Needed: a part that holds a ball spline nut in the downward-facing cup of a wafer robot's swing spindle. Heights count from the nut's lower end face.

- The nut is 31 mm across, weighs 0.165 kg and stands 0.5 mm out of the cup. It must sit without end play.
- The cup is 44 mm across, with four M3 threads, 7 mm deep, on a 37 mm circle.
- A 16 mm shaft slides 34 mm up and down through the nut and must not be touched.
- A key carries the swing torque. Endwise there is only the nut's weight and the shaft's friction.
- The lift carriage rises to 9 mm below the nut's face. A cover stands 23.5 mm from the axis.
- It works in ISO class 3 air at 15 to 35 °C.
- Yearly need: 60.

The cup opens downward, so without this ring the nut would drop out under its own 1.6 N and slide with the shaft. The load is small; what counts is that the nut is really clamped.

A flat ring does that. The nut stands 0.5 mm out of the cup, so the ring meets the nut first and the four screws pull on it alone. The 22 mm bore covers 4.5 mm of the nut's end all round and leaves 3 mm between ring and shaft.

The outside is 44 mm, level with the cup and 1.5 mm clear of the cover.

It is laser cut from 3 mm stainless 304, and the 3.4 mm screw holes are drilled. With 3 mm screw heads below it, the stack takes 6 of the 9 mm above the raised carriage. Passivated stainless needs no paint or plating beside the sliding shaft.

The part in CadQuery (millimetres):

```python
"""Nut retainer. Clamps the spline nut endwise in the cup.

z = 0 is the ring's lower face, under the screw heads; the nut's lower end face is at z = 3.
"""

import cadquery as cq

CLEAR = {2: 2.4, 3: 3.4, 4: 4.5, 5: 5.5}
CUP_D = 44
RETAINER_T, RETAINER_BORE, RETAINER_PCD = 3, 22, 37

retainer = (
    cq.Workplane("XY")
    .circle(CUP_D / 2)
    .circle(RETAINER_BORE / 2)
    .extrude(RETAINER_T)
)

bolt_holes = (
    cq.Workplane("XY")
    .polarArray(RETAINER_PCD / 2, 45, 360, 4)
    .circle(CLEAR[3] / 2)
    .extrude(RETAINER_T)
)

result = retainer.cut(bolt_holes)
```
